In a rack drive, a hinged plate carries motor and pinion below a fixed aluminium plate. A pin joins the two plates, and this part keeps them apart so that the hinge stays free when the pin is tightened.

Requirements, measured down from the fixed plate's underside:
- The pin is 9.98 mm in diameter here. Its shoulder, 13.96 mm across, faces up at 13.9 mm.
- The hinged plate's top is at 14 mm and must still turn by about 1 degree. It holds a bronze bush of 18 mm outside diameter, which must not creep upwards.
- The hole in the fixed plate is 10 mm, with a 0.5 mm chamfer.
- Clamping force is 10 kN. The drive adds a tilting moment of up to 32 N m at the fixed plate.
- Free space: 19 mm around the pin's axis.
- Quantity: 360 a year.

The collar is a plain ring clamped between the pin's shoulder and the fixed plate. Its length of 13.9 mm sets the shoulder's distance from the fixed plate. The hinged plate is 12 mm thick and rests on the pin's head, 12.1 mm below the shoulder, so it keeps 0.1 mm of play however hard the pin is tightened.

The outside diameter is the real choice. At 22 mm it covers the 18 mm bush and holds it down. It also keeps the joint closed: the bearing face, 11 to 21 mm in diameter after chamfers, opens only above 10 000 × (21² + 11²) / (8 × 21) = 33 N m, just over the 32 N m that the drive can apply. Average pressure on the aluminium is 10 000 / 251 = 40 MPa.

The 10.2 mm bore slips over the pin and still leaves 71 mm² on the shoulder, or 140 MPa, which steel carries easily.

Free-cutting bar is turned, drilled, parted off and faced to length. Both outer edges have 0.5 mm chamfers.

The model, in FreeCAD:

```python
"""Swing collar. z = 0 is its lower end, on the pin's shoulder; its upper end, at z = 13.9, meets the fixed plate's underside."""

import FreeCAD as App
import Part
from FreeCAD import Vector

SWING_DROP = 14
PIN_HEAD_D = 22
PIN_PLAY = 0.1


def turned(*profile):
    """Revolves (radius, z) about Z."""
    points = [Vector(r, 0, z) for r, z in profile]
    face = Part.Face(Part.makePolygon(points + points[:1]))
    return face.revolve(Vector(0, 0, 0), Vector(0, 0, 1), 360)


SWING_COLLAR = [(5.1, 0), (PIN_HEAD_D / 2 - 0.5, 0), (PIN_HEAD_D / 2, 0.5), (PIN_HEAD_D / 2, SWING_DROP - PIN_PLAY - 0.5),
                (PIN_HEAD_D / 2 - 0.5, SWING_DROP - PIN_PLAY), (5.1, SWING_DROP - PIN_PLAY)]


def make_swing_collar():
    return turned(*SWING_COLLAR)


result = make_swing_collar()
Part.show(result)
```
